- Drives the hollow centre gear of a robot's waist reducer from a pinion beside it.
- Pinion: module 1.5, 27 teeth, 20° pressure angle, 18 mm wide from z = -3 to z = 15, centre distance 97.5 mm.
- Hub: flange 100 mm across with six M5 threads on an 88 mm circle. Its face is the datum, z = 0. A shaft shoulder of 74 mm passes on through the wheel.
- A bearing 90 mm across starts at z = 14, and the housing's ceiling is at z = 17. Free radius: 83 mm.
- Peak torque on this wheel 42 N m, reversing; speed up to 950 rpm.
- Runs in grease, in a closed room.
- Play at the teeth shows up as error at the torch.
- 400 a year.

Centre distance and pinion fix the toothing: 2 × 97.5 / 1.5 − 27 = 103 teeth, 157.5 mm over the tips, which leaves over 4 mm to the housing.

The peak force at the teeth is 42 / 0.07725 = 544 N. On a 16 mm face that is a light load, roughly 65 MPa at the root, so wear and accuracy matter more than strength. I take 16MnCr5, turned and hobbed, with a shallow case that warps little. The flanks stay as hobbed. Grinding them would cut the play further, at a cost.

The bearing close above shapes the middle. The web is only 8 mm thick, and the screw heads lie in a recess 6 mm deep, so they end 1 mm below the bearing. On the other side a recess 2 mm deep fits over the 100 mm flange and centres the wheel. The 76 mm bore clears the shaft's shoulder by 1 mm all round.

CAD program (build123d, mm):

```python
"""Waist gear. z = 0 lies on the side toward the bearing, and z runs toward the hub, whose face is at z = 14: the brief's z is 14 minus this one."""

import math
from typing import NamedTuple
from build123d import *

def polar(radius, angle):
    return radius * math.cos(math.radians(angle)), radius * math.sin(math.radians(angle))


def circle_of(count, pcd, first=0.0):
    return tuple(polar(pcd / 2, first + 360 * k / count) for k in range(count))


def corners(wide, high, x=0.0, y=0.0):
    return tuple((x + i * wide / 2, y + j * high / 2) for i, j in ((1, 1), (-1, 1), (-1, -1), (1, -1)))


def rectangle(wide, high, radius=0.0, x=0.0, y=0.0):
    return tuple((*corner, radius) for corner in corners(wide, high, x, y))


RIGHT = Rot(90, 0, 0)
DOWN = Rot(180, 0, 0)
LEVEL = Location()
LEAD = 0.5
PITCH = {3: 0.5, 4: 0.7, 5: 0.8, 6: 1, 8: 1.25, 10: 1.5, 12: 1.75, 16: 2, 24: 1.5, 32: 1.5}
CLEARANCE = {3: 3.4, 4: 4.5, 5: 5.5, 6: 6.6, 8: 9, 10: 11, 12: 13.5}
DRILL_POINT = 140


class Screws(NamedTuple):
    """A pattern of screws. grip: from the joint face to the underside of the heads. Those in the reducers are class 12.9, the other steel ones 8.8. washer: the grip includes one."""
    m: int
    length: float
    grip: float
    at: tuple = ((0, 0),)
    standard: str = "ISO4762"
    washer: bool = False


class Ring(NamedTuple):
    """A bearing, seal or washer."""
    bore: float
    d: float
    wide: float


CENTRE_SHOULDER = 74


class Input(NamedTuple):
    """A reducer's hollow input: tube, and the flange that takes a gear or pulley, whose face is at z = face in the reducer's own frame, which this program does not use; its two bearings and the seats for its seals. The flange is drawn in one with the tube."""
    bore: float
    d: float
    flange: float
    flange_high: float
    face: float
    screws: Screws
    bearing: Ring
    seal: Ring | None = None


J1_INPUT = Input(60, 70, 100, 10, -38, Screws(5, 16, 8, circle_of(6, 88)), Ring(70, 90, 10))


class Gear(NamedTuple):
    module: float
    teeth: int
    wide: float


J1_GEAR = Gear(1.5, 103, 16)
PRESSURE_ANGLE, BACKLASH, GEAR_PILOT = 20, 0.06, 2


def contour(circles):
    """The face inside a band laid counter-clockwise round circles (x, y, r); r = 0 is a corner, r < 0 a hollow."""
    spans = []
    for (x0, y0, r0), (x1, y1, r1) in zip(circles, (*circles[1:], circles[0])):
        way = math.atan2(y1 - y0, x1 - x0) - math.acos(max(-1, min(1, (r0 - r1) / math.hypot(x1 - x0, y1 - y0))))
        out = Vector(math.cos(way), math.sin(way))
        spans.append((Vector(x0, y0) + out * r0, Vector(x1, y1) + out * r1, way))
    edges = []
    for (x, y, r), before, after in zip(circles, (spans[-1], *spans), spans):
        if (after[0] - before[1]).length > 1e-6:
            sweep = math.copysign(math.copysign(1, r) * (after[2] - before[2]) % math.tau, r)
            middle = Vector(x + r * math.cos(before[2] + sweep / 2), y + r * math.sin(before[2] + sweep / 2))
            edges.append(Edge.make_three_point_arc(before[1], middle, after[0]))
        if (after[1] - after[0]).length > 1e-6:
            edges.append(Edge.make_line(after[0], after[1]))
    return Face(Wire(edges))


def outline(points):
    """The face inside a polygon of (x, y), or (x, y, r) where the corner is rounded."""
    if sum(p[0] * q[1] - p[1] * q[0] for p, q in zip(points, (*points[1:], points[0]))) < 0:
        points = points[::-1]
    circles = []
    for before, here, after in zip((points[-1], *points), points, (*points[1:], points[0])):
        corner, r = Vector(here[:2]), here[2] if len(here) > 2 else 0
        back, on = (Vector(before[:2]) - corner).normalized(), (Vector(after[:2]) - corner).normalized()
        centre = corner + (back + on) * (r / on.cross(back).length) if r else corner
        circles.append((centre.X, centre.Y, math.copysign(r, on.cross(back).Z)))
    return contour([c for c, before in zip(circles, (circles[-1], *circles)) if math.dist(c, before) > 1e-6])


def chamfered(corners):
    """A polygon in which each corner (x, y, size) is cut back by size."""
    points = []
    for before, (x, y, *size), after in zip((corners[-1], *corners), corners, (*corners[1:], corners[0])):
        here = Vector(x, y)
        points += [tuple(here + (Vector(next_one[:2]) - here).normalized() * size[0])[:2] for next_one in (before, after)] if size else [(x, y)]
    return tuple(points)


def turn(section, frame=LEVEL, mode=Mode.ADD):
    """Revolves a half section of (radius, z) about the frame's z."""
    revolve(frame * RIGHT * outline(section), Axis(frame), mode=mode)


class Cut(NamedTuple):
    """A machined feature. Its mouth is at z in the frame, the tool comes from the side way (+1 or -1), and metal may stand over the mouth.
    kind: face (d is length and width), pocket (d is length, width and corner), seat, back (a seat cut from behind), sink, drill, ream or tap. cored: the diameter that is open already."""
    name: str
    kind: str
    frame: Location
    z: float
    way: int
    d: float
    depth: float
    at: tuple = ((0, 0),)
    over: float = 0.0
    cored: float = 0.0
    lead: float = 0.0
    blind: bool = False
    point: float = DRILL_POINT


def cleared(name, screws, frame, z, way, depth=None):
    return Cut(name, "drill", frame, z, way, CLEARANCE[screws.m], depth or screws.grip, screws.at)


def pilot_hole(cut):
    """Diameter and full depth of the drilled hole, before any tapping or reaming."""
    if cut.kind == "tap":
        return round(cut.d - PITCH[cut.d] + 0.01, 1), cut.depth + 2 * PITCH[cut.d]
    return (cut.d - 0.2, cut.depth + 1) if cut.kind == "ream" else (cut.d, cut.depth)


def machine(cuts):
    """Takes the machined features out of the part that is being built."""
    tools = []
    for cut in cuts:
        if cut.kind in ("face", "pocket"):
            tool = Solid.extrude(outline(rectangle(*cut.d)), (0, 0, cut.over))
        else:
            r, top = cut.d / 2, cut.over + 0.01
            section = [(0, top), (r + cut.lead, top), *([(r + cut.lead, 0), (r, -cut.lead)] if cut.lead else []), (r, -cut.depth), (0, -cut.depth)]
            if cut.blind:
                d, depth = pilot_hole(cut)
                section[-1:] = [(d / 2, -cut.depth), (d / 2, -depth), (0, -depth - d / 2 / math.tan(math.radians(cut.point / 2)))]
            tool = Solid.revolve(RIGHT * outline(tuple(dict.fromkeys(section))), 360, Axis.Z)
        tools.append([cut.frame * Pos(x, y, cut.z) * (LEVEL if cut.way > 0 else DOWN) * tool for x, y in cut.at])
    for group in tools:
        add(group, mode=Mode.SUBTRACT)


def spur_gaps(gear):
    """The gaps between involute teeth; one tooth is centred on +x."""
    pitch, pressure, step = gear.module * gear.teeth / 2, math.radians(PRESSURE_ANGLE), 360 / gear.teeth
    base, radii = pitch * math.cos(pressure), (pitch - 1.25 * gear.module, pitch, pitch + 1.1 * gear.module)

    def half_gap(r):
        slant = math.acos(min(base / r, 1))
        return math.degrees((math.pi * gear.module / 2 + BACKLASH) / (2 * pitch) - math.tan(pressure) + pressure + math.tan(slant) - slant)

    right, left = ([polar(r, side * half_gap(r)) for r in radii] for side in (-1, 1))
    gap = Face(Wire([Edge.make_three_point_arc(*right), Edge.make_line(right[-1], left[-1]), Edge.make_three_point_arc(*left[::-1]), Edge.make_line(left[0], right[0])]))
    return [Rot(0, 0, (k + 0.5) * step) * gap for k in range(gear.teeth)]


def gear_section(gear, hub):
    tip, bore, pilot, floor = gear.module * (gear.teeth + 2) / 2, (CENTRE_SHOULDER if hub is J1_INPUT else hub.bore) / 2 + 1, hub.flange / 2, gear.wide - GEAR_PILOT
    heads = floor - hub.screws.grip
    return chamfered(((pilot, 0, LEAD), (tip, 0), (tip, gear.wide), (pilot, gear.wide, LEAD), (pilot, floor), (bore, floor), (bore, heads), (pilot, heads)))


def gear_cuts(gear, hub):
    return (cleared("screws", hub.screws, LEVEL, gear.wide - GEAR_PILOT, 1),)


gear = J1_GEAR
hub = J1_INPUT

with BuildPart() as wheel:
    turn(gear_section(gear, hub))
    machine(gear_cuts(gear, hub))
    extrude(spur_gaps(gear), gear.wide, mode=Mode.SUBTRACT)

result = wheel.part
```
